The round base of our robot arm looks bare on its two flanks between the legs. Please design a facing panel for them; it carries no load and is there for looks.

Heights are from the bench, radii from the base's vertical axis. The flank is a cylinder of 119 mm radius from 19.5 to 54.5 mm high. Above that a chamfer begins, and below it the base tapers inward. The leg collars leave 103° of the circumference free, centred on the flank. The base is painted aluminium and must not be drilled here, because there is a machined cellar behind the wall. Expect knocks from hands and tools, indoors. There are two flanks on each arm, so 80 panels a year.

A panel without load can be thin, but it has to follow a 119 mm radius and survive knocks. I choose 1 mm 5052 sheet, laser cut flat and rolled; this alloy bends without cracking, and the blank is a plain strip about 138 × 37 mm. Drilling is ruled out, so it is bonded, and rolling it to the base's own radius gives the adhesive an even film.

It covers 66° of the 103° available, which leaves about 18° of bare base on each side before the collars. The top edge stops at 54 mm, half a millimetre under the chamfer, so the whole upper edge is backed. The lower edge, at 17 mm, hangs 2.5 mm below the cylinder. Two upright slots, 4 × 12 mm, stand 26.5° either side of the middle as decoration; they are cut in the flat with the outline. Tumbling takes off the sharp edges before painting.

The part in CadQuery (millimetres):

```python
"""Hub panel."""

import cadquery as cq

HUB_R = 119
PANEL_ANGLE, PANEL_T, PANEL_Z = 66, 1, (17, 54)
PANEL_SLOT_ANGLE, PANEL_SLOT_Z, PANEL_SLOT_W = 26.5, (40, 48), 4

panel = (
    cq.Workplane("XZ")
    .moveTo(HUB_R, PANEL_Z[0])
    .lineTo(HUB_R + PANEL_T, PANEL_Z[0])
    .lineTo(HUB_R + PANEL_T, PANEL_Z[1])
    .lineTo(HUB_R, PANEL_Z[1])
    .close()
    .revolve(PANEL_ANGLE, (0, 0), (0, 1))
    .rotate((0, 0, 0), (0, 0, 1), -PANEL_ANGLE / 2)
)

slot = (
    cq.Workplane("YZ", origin=(HUB_R - 2, 0, 0))
    .center(0, sum(PANEL_SLOT_Z) / 2)
    .slot2D(PANEL_SLOT_Z[1] - PANEL_SLOT_Z[0] + PANEL_SLOT_W, PANEL_SLOT_W, 90)
    .extrude(5)
)
for angle in (-PANEL_SLOT_ANGLE, PANEL_SLOT_ANGLE):
    panel = panel.cut(slot.rotate((0, 0, 0), (0, 0, 1), angle))

result = panel
```
